A 300 g battery is strapped to the flat top plate of a quadcopter and must not slide sideways or rest on screw heads. Design the layer between them. With y toward the tail, the plate's heads are 5.7 mm across and 1.65 mm high, at (±16, 38.5) and (±13, 80) mm. The plate is 39 to 43 mm wide from y −1 to 40 and narrows to about 29 mm at y 66. It has a window on each side at x 7.3 to 16, y 24 to 33.8, which should stay open, and a camera mount ends at y −8. It also has smaller openings: slots on the centre line at y 23 to 30.5, 33.5 to 42 and 55 to 64.5, which are 3.6, 4 and 4.6 mm wide, and on each side a window at x 2.4 to 6.6, y 7.5 to 18, and one at x 4 to 8.8, y 43 to 54.5. The pack presses with up to 24 N at full throttle, and the straps pull it down. Rain and mud reach it. We need 500 a year.

Grip in the wet calls for rubber, and at 2 mm thick the pad holds the pack 0.35 mm above the screw heads. It is pressed in one shot with its ribs and openings, and is self-adhesive underneath, so it needs no screws of its own.

V-grooves 0.8 mm wide and 0.4 mm deep run fore and aft at 1.5 mm pitch. Their edges lie across a sideways slide, and they give water somewhere to go.

The outline runs from y −1 to 69.5 and is 39.6 mm wide at the front. It goes round the plate's two side windows, and at the middle screws it draws in to x 12.5, which clears each head by 0.65 mm. It ends short of the tail screws. Smaller slots and windows through the pad lie over the plate's own and save mass.

CAD program (build123d, mm):

```python
"""Battery pad."""

from build123d import *

THROUGH = 100  # the length of a cut that runs right through
DECK_SLOTS = [(23, 30.5, 3.6), (33.5, 42, 4), (55, 64.5, 4.6)]  # on the centre line: from y, to y, width
DECK_WINDOWS = [
    [(2.4, 7.5, 1.9), (6.6, 7.5, 1.9), (6.6, 18, 1.9), (2.4, 18, 1.9)],
    [(4, 43, 1.6), (8.8, 43, 1.6), (8.4, 54.5, 1.6), (4.6, 53, 1.6)],
]
WIDE_WINDOW = [(7.3, 24, 1.6), (16, 24, 1.6), (16, 30, 2), (11, 33.8, 2), (7.3, 33.8, 1.6)]
BATTERY_PAD = [(19.8, -1, 1.5), (19.1, 24, 1), WIDE_WINDOW[0], WIDE_WINDOW[-1], (12.5, 33.8, 1.5), (12.5, 41, 3), (15.6, 44, 1.5), (13.3, 69.5, 1.5)]
PAD_T, GROOVE_PITCH, GROOVE_W, GROOVE_DEPTH, GROOVES = 2, 1.5, 0.8, 0.4, 25  # the pad keeps the battery off the screw heads


def outline(corners):
    """A face through the corners, each rounded by its radius."""
    with BuildSketch() as sketch:
        Polygon(*[(x, y) for x, y, _ in corners], align=None)
        for x, y, radius in corners:
            if radius:
                fillet(sketch.vertices().sort_by_distance((x, y, 0))[0], radius)
    return sketch.sketch


def left(corners):
    return [(-x, y, radius) for x, y, radius in reversed(corners)]


def symmetric(half):
    return outline(half + left(half))


def deck_openings():
    """The slots and windows that the top plate and the battery pad share."""
    with BuildSketch() as sketch:
        for start, end, width in DECK_SLOTS:
            with Locations((0, (start + end) / 2)):
                SlotOverall(end - start, width, rotation=90)
        for window in DECK_WINDOWS:
            add([outline(window), outline(left(window))])
    return sketch.sketch


with BuildPart() as part:
    extrude(symmetric(BATTERY_PAD), PAD_T)
    extrude(deck_openings(), PAD_T, mode=Mode.SUBTRACT)
    with BuildSketch(Plane.XZ):
        with Locations((0, PAD_T)), GridLocations(GROOVE_PITCH, 0, GROOVES, 1):
            Polygon((-GROOVE_W / 2, 0), (0, -GROOVE_DEPTH), (GROOVE_W / 2, 0), align=None)
    extrude(amount=THROUGH, both=True, mode=Mode.SUBTRACT)

result = part.part
```
